In a generator's cooling duct, a belt-driven fan and two mufflers hang from one support on a steel bulkhead. Distances run forward from the bulkhead's front face, and sideways and up from the fan's axis.

- Bulkhead: four M10 bolts, 395 mm to each side, 50 mm up and down.
- Fan spindle: seats 136 mm forward, on the axis, held by one M12 bolt from the front.
- Fan: 660 mm across, turning through the bulkhead's opening.
- Pulley: 231 mm across; its front face turns at 105 mm.
- Mufflers: 17 kg each with their pipes, centred 329 mm forward. Each bolts to the support's front with two M10, 290 mm to the side, 45 mm up and down.
- Belt, pulley and fan: 600 N down in all, 95 mm forward.
- Side walls stand 467 mm from the axis.
- Hot, moving air with some rain; 1,500 a year.

The support has to bridge the fan without touching it, and carry weight well ahead of the bulkhead. One folded bridge does that: 4 mm S235, laser cut, folded and powder coated.

Its legs stand 740 mm apart outside, so their inner faces clear the fan's tips by 36 mm. Feet turned outward put the bulkhead bolts where a spanner reaches. The web is 140 mm high, deep in the direction of the weight.

Each leg takes a muffler's 55 N m and half the 57 N m of belt, pulley and fan, together 83 N m. Over bolts 100 mm apart that is 0.83 kN. It bends the foot over 25 mm: 21 N m on half the foot's width, about 126 MPa.

Flanges along the top and bottom stiffen the web. They are 30 mm deep and end 5 mm before the pulley. The web stays unbroken except for a 13.5 mm spindle hole and four 11 mm muffler holes.

The part in CadQuery (millimetres):

```python
"""Fan bar.

The origin lies on the fan's axis, at the web's front face, 140 mm forward of the bulkhead.
x runs sideways, y up and z back to the bulkhead.
"""

import cadquery as cq

STACK_Y = 250
PLATE = 4
BULKHEAD_X = 590
BAR_X = 450
BAR_L = 740
BAR_H = 140
OFFSET = 40
MUFFLER_Y = STACK_Y + OFFSET

r = PLATE
bend = r + PLATE
depth = BULKHEAD_X - BAR_X
x, y = BAR_L / 2, BAR_H / 2

# The sheet with its end flanges, which turn outward at the bulkhead
bar = (
    cq.Workplane("XZ")
    .lineTo(x - bend, 0)
    .tangentArcPoint((x, bend), relative=False)
    .lineTo(x, depth - bend)
    .tangentArcPoint((x + r, depth - PLATE), relative=False)
    .lineTo(x + 45, depth - PLATE)
    .lineTo(x + 45, depth)
    .lineTo(x + r, depth)
    .tangentArcPoint((x - PLATE, depth - bend), relative=False)
    .lineTo(x - PLATE, bend)
    .tangentArcPoint((x - bend, PLATE), relative=False)
    .lineTo(0, PLATE)
    .close()
    .extrude(y - bend, both=True)
    .mirror("YZ", union=True)
)

# The long side flanges
channel = (
    cq.Workplane("YZ")
    .lineTo(y - bend, 0)
    .tangentArcPoint((y, bend), relative=False)
    .lineTo(y, 30)
    .lineTo(y - PLATE, 30)
    .lineTo(y - PLATE, bend)
    .tangentArcPoint((y - bend, PLATE), relative=False)
    .lineTo(0, PLATE)
    .close()
    .extrude(x - bend, both=True)
    .mirror("XZ", union=True)
)
bar = bar.union(channel)

# Holes for the M10 screws to the bulkhead and of the muffler brackets
bulkhead_holes = cq.Workplane("XY").rarray(BAR_L + 50, 100, 2, 2).circle(11 / 2).extrude(depth + 1)
muffler_holes = cq.Workplane("XY").rarray(2 * MUFFLER_Y, 90, 2, 2).circle(11 / 2).extrude(PLATE + 1)
spindle_hole = cq.Workplane("XY").circle(13.5 / 2).extrude(PLATE)
bar = bar.cut(bulkhead_holes).cut(muffler_holes).cut(spindle_hole)

result = bar
```
